A 16 W lamp for an underwater vehicle that dives to 150 m needs its housing; two per vehicle, 6,000 a year. Depths run aft from the back of the front glass.

The glass is 21 mm across and seals on a 17 x 1.5 O-ring. A ring with an M24 x 0.75 inside thread, from 1.2 to 5.0 deep, clamps it. The light source is a round copper board, 14.5 across and 1 thick, on a pad pressed to 0.25; it has holes for two M2 screws, 4.8 either side of the axis, with heads 2 mm high. Its cable, 4.2 across, leaves aft, 4.8 off the axis at right angles to the screws. A strap with a 19.6 mm hole, its front face at 6.9, pushes the lamp forward through a 19 x 2 rubber ring. The back is open to the sea and must carry off the heat.

Heat and pressure both call for metal, so the body is turned from 6061-T6 and hard anodised. Under the light source it is solid for 10 mm, but for the cable and screws, down to a neck 19 mm across that stands in the water. Over that length 16 W raise the temperature by only about 4 K.

The well is 15 mm wide and 3.8 deep. Pad, board and screw heads stack to 3.25, which leaves 0.55 mm under the glass.

The glass rests on a raised rim from 15 to 17 mm across. At 1.51 MPa it bears some 400 N on 50 mm², or 8 MPa. Outside the rim a step 1.15 mm deep holds the O-ring at a squeeze of 23%.

The screw threads are blind, so they open no path for water. The cable has its own 4.4 mm passage, which widens at the back into a cup 7 mm across and 7 deep for potting. The head's back face takes the strap's rubber ring.

The model, in build123d:

```python
"""Lamp body. Solid under the emitter; the lead passes beside it, and is potted in a cup at the back.

z runs forward from the vehicle's midships. The back of the glass, from which the brief's depths run aft, is at z = 194.8.
"""

from build123d import *

LEAD_D = 4.2
LAMP_THREAD = 24
LAMP_BACK = 189.5
LAMP_NECK_D = 19
LAMP_TAIL = 181
LED_AT = 191
LENS_AT = 194.8
LAMP_LEAD_X = -4.8
POTTING_D = 7
POTTING_L = 7
LED_D = 14.5
LED_SCREWS = [(0, 4.8), (0, -4.8)]
LED_TAP = 5.5
CUT = Mode.SUBTRACT


def section(points):
    """Half section through (r, z); a third number is the radius of the arc that leads there, clockwise if positive."""
    with BuildSketch(Plane.XZ) as sketch:
        with BuildLine():
            for a, b in zip(points, points[1:] + points[:1]):
                if len(b) == 3:
                    RadiusArc(a[:2], b[:2], b[2])
                else:
                    Line(a[:2], b)
        make_face()
    return sketch.sketch


def turned(points):
    with BuildPart() as part:
        revolve(section(points), Axis.Z)
    return part.part


def tapped(at, along, d, pitch, depth):
    """A blind thread with the tap drill's run-on and point."""
    core, end = (d - pitch) / 2, depth + 2 * pitch
    return Plane(at, z_dir=along) * turned([(0, 0), (d / 2, 0), (d / 2, depth), (core, depth), (core, end), (0, end + 0.6 * core)])


LAMP_OUT = [(8.5, LENS_AT), (8.5, LENS_AT - 1.15), (LAMP_THREAD / 2 - 0.6, LENS_AT - 1.15), (LAMP_THREAD / 2, LENS_AT - 1.75), (LAMP_THREAD / 2, LAMP_BACK)]
LAMP_REAR = [(LAMP_NECK_D / 2 - 0.4, LAMP_TAIL), (LAMP_NECK_D / 2, LAMP_TAIL + 1), (LAMP_NECK_D / 2, LAMP_BACK)]
LED_WELL = LED_D + 0.5
LAMP_PASSAGE = LEAD_D + 0.2

profile = section([*LAMP_OUT, *LAMP_REAR[::-1], (0, LAMP_TAIL), (0, LED_AT), (LED_WELL / 2, LED_AT), (LED_WELL / 2, LENS_AT)])
taps = [tapped((x, y, LED_AT), (0, 0, -1), 2, 0.4, LED_TAP) for x, y in LED_SCREWS]
with BuildPart() as body:
    revolve(profile, Axis.Z)
    add(taps, mode=CUT)
    with Locations(Plane((LAMP_LEAD_X, 0, LAMP_TAIL), z_dir=(0, 0, -1))):
        CounterBoreHole(LAMP_PASSAGE / 2, POTTING_D / 2, POTTING_L)

result = body.part
```
